Design the pressure tube of an air cylinder whose piston drags an outer carriage by magnets through the wall.

The piston's steel discs are 14 mm across and the carriage's have a 17.6 mm bore. The wall and both running gaps must fit between them, and each gap needs 0.5 mm. The thrust asks for a 15 mm bore.

The end plates' inner faces are 362 mm apart. Take the thick plate's face as datum. Its seat is 9 mm deep. It is 16.7 mm wide as far as its O-ring and 16.57 mm behind it, where it grips the tube. The other plate's seat is 6.5 mm deep and 16.7 mm wide, and must leave the tube about 0.4 mm to grow. In each seat an O-ring with a free bore of 16.5 mm and a 1.5 mm cord lies 2.5 mm from the face, in a groove 19.1 mm across that closes its bore to 16.1 mm.

The piston seal measures just under 15.6 mm when fitted and is pushed in from the end. Working pressure is 0.7 MPa, proof 1.05, and the carriage runs at 400 mm/s. We need 5,000 a year.

The wall must pass a magnetic field, so I choose stainless 304. The two discs leave 1.8 mm between them. With 0.5 mm of gap on each side, 0.8 mm remains for the wall, and the outside is 16.6 mm. Proof pressure stresses it to only 1.05 × 15 / 1.6 = 10 MPa.

The length is 9 + 362 + 6.5 - 0.4 = 377.1 mm.

Both ends get the same two tapers. Inside, the mouth opens to 15.7 mm over 1.3 mm, so the seal starts on the cone and is squeezed gradually instead of being cut by an edge. Outside, the nose narrows to 16.1 mm over 0.8 mm, to slip through the O-ring and start the press fit.

The bore is used as drawn, which saves honing a long thin tube. The ends are turned, the outside is ground centreless for the carriage's rings, and the tube is passivated.

The part in CadQuery (millimetres):

```python
"""Cylinder tube. z = 0 is the end in the thick plate, 9 mm behind the datum face; z runs toward the other plate."""

import cadquery as cq

STROKE = 300
BLOCK_L = 60
STOP_PROUD = 1
GAP = STROKE + BLOCK_L + 2 * STOP_PROUD
NEAR_TUBE_DEPTH, FAR_TUBE_DEPTH = 9, 6.5
BORE, TUBE_D = 15, 16.6
TUBE_END_ROOM = 0.4  # the tube is fast in the thick plate, and free to grow with heat in the thin one
TUBE_L = NEAR_TUBE_DEPTH + GAP + FAR_TUBE_DEPTH - TUBE_END_ROOM
TUBE_MOUTH_D, TUBE_MOUTH_L = 15.7, 1.3  # 15 degrees, from outside the fitted piston seal
TUBE_NOSE_D = 16.1  # the bore of the fitted gasket
SEAL_LEAD_L = 0.8

r, bore, nose, mouth = TUBE_D / 2, BORE / 2, TUBE_NOSE_D / 2, TUBE_MOUTH_D / 2
tube = (
    cq.Workplane("XZ")
    .polyline([
        (mouth, 0), (nose, 0), (r, SEAL_LEAD_L),
        (r, TUBE_L - SEAL_LEAD_L), (nose, TUBE_L), (mouth, TUBE_L),
        (bore, TUBE_L - TUBE_MOUTH_L), (bore, TUBE_MOUTH_L),
    ])
    .close()
    .revolve(360, (0, 0, 0), (0, 1, 0))
)

result = tube
```
